A spraying drone needs a lid that keeps rain, spray and sun off its electronics and lifts off for service. Take the body's centre at the height of the arms' axes as datum, nose at 270 degrees. Six arm roots, 40 wide and 32 high, leave the body every 60 degrees, each wearing a rubber seal from 168 to 174 mm out. The seal is 1.5 mm thick over the root's top and 43 mm wide at datum height, and its outer sides lean in 1.5 degrees all the way up.

A rubber gasket round the floor, 18 to 20 mm below datum, has its edge 170.2 mm out at the arms, 151.2 between them and 129.2 at the nose, and must be pressed everywhere but under the arms. Three posts with M3 threads face outward, 149.8 mm out at datum height, at 30, 90 and 150 degrees.

Inside, a flight controller in the middle reaches 25.5 mm up. A satellite receiver 44 mm square, 114 mm out at 30 degrees, reaches 30 mm and must see the sky through the lid. We build 1,000 a year.

The receiver rules out metal and the sun rules out ABS, so I take ASA, injection-moulded with a 2.2 mm wall. The lid drops straight down over the arms, which means six notches open at the rim. Each notch is 0.2 mm tight on its seal, and the skirt's inside is 0.4 mm tight on the floor gasket.

The mould's two halves shut against each other in those notches, so no slides are needed. The faces there lean 3 degrees to let the steel part cleanly, while the rest of the skirt has 1.5. The three 3.4 mm screw holes point sideways and are drilled afterwards.

The roof is a low hood over the nose, 38 mm up, between two wings that rise to 51 mm. The receiver fits under one wing. Edges are rounded 8 mm outside and 5.8 inside, which keeps the wall even round the outward corners. In the valleys at the wings' feet an even wall would take 10.2 inside; as drawn it thickens there to as much as 2.9 mm, which may leave slight sink marks.

CAD program (FreeCAD, mm):

```python
"""Canopy."""

import math
import FreeCAD as App
import Part
from FreeCAD import Vector

ARM_ANGLES = range(0, 360, 60)
LOBE_R, LOBE_HALF = 172, 26
BAY_R, BAY_HALF = 153, 25
NOSE_R, NOSE_HALF, NOSE_LOBE_HALF = 131, 29, 28  # the deeper bay in front, and the lobes' half width toward it
SKIRT_Z, HOOD_Z, WING_Z = -20, 38, 51
APRON_Z, APRON_HALF = -27, 57  # the skirt hangs lower across the nose
RIDGE_Y, ROOF_SLOPE, HOOD_SLOPE = -10, 7, 1.2
DROOP_R, DROOP_SLOPE, DROOP_ROUND = 140, 8, 90  # the hood falls away along each front lobe
BROW_R, BROW_SLOPE = 160, 60  # the bevel over each front arm
CHEEK_EDGE, CHEEK_SLOPE = [(94, -134), (111, -84)], 30  # the bevel along each front lobe's outer side
WING_FOOT, WING_SLOPES = [(8, 154), (41, -44), (49, -67), (125, -86)], (56, 62, 52)
CANOPY_ROUND, LOBE_DRAFT = 8, 3
CANOPY_WALL, CANOPY_DRAFT = 2.2, 1.5
POST_ANGLES = (30, 90, 150)
POST_SCREW_Z = 0
ROOT_W, ROOT_H, ROOT_CORNER, ROOT_DRAFT = 40, 32, 4, 1.5
SEAL_T = 1.5
SEAL_SQUEEZE = 0.2
Z = Vector(0, 0, 1)


def sin(degrees):
    return math.sin(math.radians(degrees))


def cos(degrees):
    return math.cos(math.radians(degrees))


def tan(degrees):
    return math.tan(math.radians(degrees))


def polar(radius, angle, across=0):
    return radius * cos(angle) - across * sin(angle), radius * sin(angle) + across * cos(angle)


def outline(points):
    """A flat face through points."""
    return Part.Face(Part.makePolygon([*points, points[0]]))


def both_sides(points):
    return [*points, *[(-x, y) for x, y in reversed(points)]]


def star(lobe_r=LOBE_R):
    """The body's plan: a lobe at each arm, and a bay between each two."""
    corners = [polar(r, a + turn, s * half) for a in (-60, 0, 60) for r, turn, half in ((lobe_r, 0, LOBE_HALF), (BAY_R, 30, BAY_HALF)) for s in (-1, 1)]
    return both_sides([(NOSE_HALF, -NOSE_R), polar(lobe_r, -60, -NOSE_LOBE_HALF), *corners[1:-1]])


def star_at(z, wall):
    """The corners of the drafted body at height z, its sides moved inward by wall."""
    points = [Vector(x, y, z) for x, y in star()]
    sides = []
    for i, start in enumerate(points):
        along = (points[(i + 1) % len(points)] - start).normalize()
        slope = LOBE_DRAFT if i % 4 == 1 else CANOPY_DRAFT  # every fourth side is a lobe's end
        sides.append((start + Z.cross(along) * (wall + (z - SKIRT_Z) * tan(slope)), along))
    corners = []
    for i, (q, v) in enumerate(sides):
        p, u = sides[i - 1]
        corners.append(p + u * ((q - p).cross(v).z / u.cross(v).z))
    return corners


def facet(start, end, z, slope):
    """The plane through a level line at height z, which falls away on the line's right."""
    along = (Vector(*end, 0) - Vector(*start, 0)).normalize()
    normal = along.cross(Z) * sin(slope) + Z * cos(slope)
    return App.Placement(Vector(*start, z), App.Rotation(Z, normal))


ROOF = facet((1, RIDGE_Y), (0, RIDGE_Y), WING_Z, ROOF_SLOPE)
HOOD = facet((1, -NOSE_R), (0, -NOSE_R), HOOD_Z, HOOD_SLOPE)
DROOP, BROW = (facet(polar(r, -60), polar(r, -60, 1), HOOD_Z, slope) for r, slope in ((DROOP_R, DROOP_SLOPE), (BROW_R, BROW_SLOPE)))
CHEEK = facet(*CHEEK_EDGE, HOOD_Z, CHEEK_SLOPE)
WING_FLANKS = [facet(a, b, HOOD_Z, slope) for a, b, slope in zip(WING_FOOT, WING_FOOT[1:], WING_SLOPES)]


def cut_down(shape, facets, wall):
    """Takes away all that lies higher than one wall under the facets."""
    size = 6 * LOBE_R
    for plane in facets:
        above = Part.makeBox(size, size, size, Vector(-size / 2, -size / 2, -wall))
        above.Placement = plane
        shape = shape.cut(above)
    return shape


def roof_block(facets, wall):
    """A block over the body's right half, cut down to one wall under the facets."""
    block = Part.makeBox(2 * LOBE_R, 2 * LOBE_R, 2 * WING_Z, Vector(0, -LOBE_R, -WING_Z - wall))
    return cut_down(block, facets, wall)


def canopy_form(wall=0):
    """The canopy as a solid, or with wall the room inside it. Both run on below the rim."""
    # the low hood in front runs back between the wings as a V
    hood = roof_block([HOOD, DROOP], wall)
    droop_origin = Part.Vertex(DROOP.Base)
    droop_edge = min(hood.Edges, key=lambda e: e.distToShape(droop_origin)[0])
    hood = hood.makeFillet(DROOP_ROUND - wall, [droop_edge])
    hood = cut_down(hood, [BROW, CHEEK], wall)
    roof = hood.fuse(roof_block(WING_FLANKS, wall)).removeSplitter()
    roof = roof.fuse(roof.mirror(Vector(0, 0, 0), Vector(1, 0, 0))).removeSplitter()
    roof = cut_down(roof, [ROOF], wall)

    # the mould's halves shut on each other in the arms' notches
    low, high = star_at(-2 * WING_Z, wall), star_at(2 * WING_Z, wall)
    sides = [outline([low[i - 1], low[i], high[i], high[i - 1]]) for i in range(len(low))]
    form = Part.makeSolid(Part.makeShell([outline(low), outline(high), *sides]))
    form = form.common(roof).removeSplitter()
    return form.makeFillet(CANOPY_ROUND - wall, [e for e in form.Edges if e.CenterOfMass.z > SKIRT_Z])


def under_canopy():
    """What lies below the canopy's rim."""
    under = Part.makeBox(3 * LOBE_R, 3 * LOBE_R, 2 * WING_Z, Vector(-1.5 * LOBE_R, -1.5 * LOBE_R, SKIRT_Z - 2 * WING_Z))
    apron = both_sides([(NOSE_HALF - 3, APRON_Z), (APRON_HALF, SKIRT_Z)])
    return under.cut(outline([Vector(x, 0, z) for x, z in apron]).extrude(Vector(0, -2 * LOBE_R, 0)))


def canopy_moulding():
    half, top = ROOT_W / 2 + SEAL_T - SEAL_SQUEEZE, ROOT_H / 2 + SEAL_T - SEAL_SQUEEZE
    notch = both_sides([(half + 40 * tan(ROOT_DRAFT), -40), (half - top * tan(ROOT_DRAFT), top)])
    notch = outline([Vector(LOBE_R - 6, y, z) for y, z in notch]).extrude(Vector(10, 0, 0))
    notch = notch.makeFillet(ROOT_CORNER + SEAL_T, [e for e in notch.Edges if e.BoundBox.XLength > 9])
    shell = canopy_form().cut(under_canopy()).cut(canopy_form(CANOPY_WALL))
    for a in ARM_ANGLES:
        shell = shell.cut(notch.rotated(Vector(0, 0, 0), Z, a))
    return shell


canopy = canopy_moulding()
for a in POST_ANGLES:
    canopy = canopy.cut(Part.makeCylinder(3.4 / 2, 5, Vector(*polar(BAY_R, a), POST_SCREW_Z), Vector(*polar(-1, a), 0)))

result = canopy
Part.show(result)
```
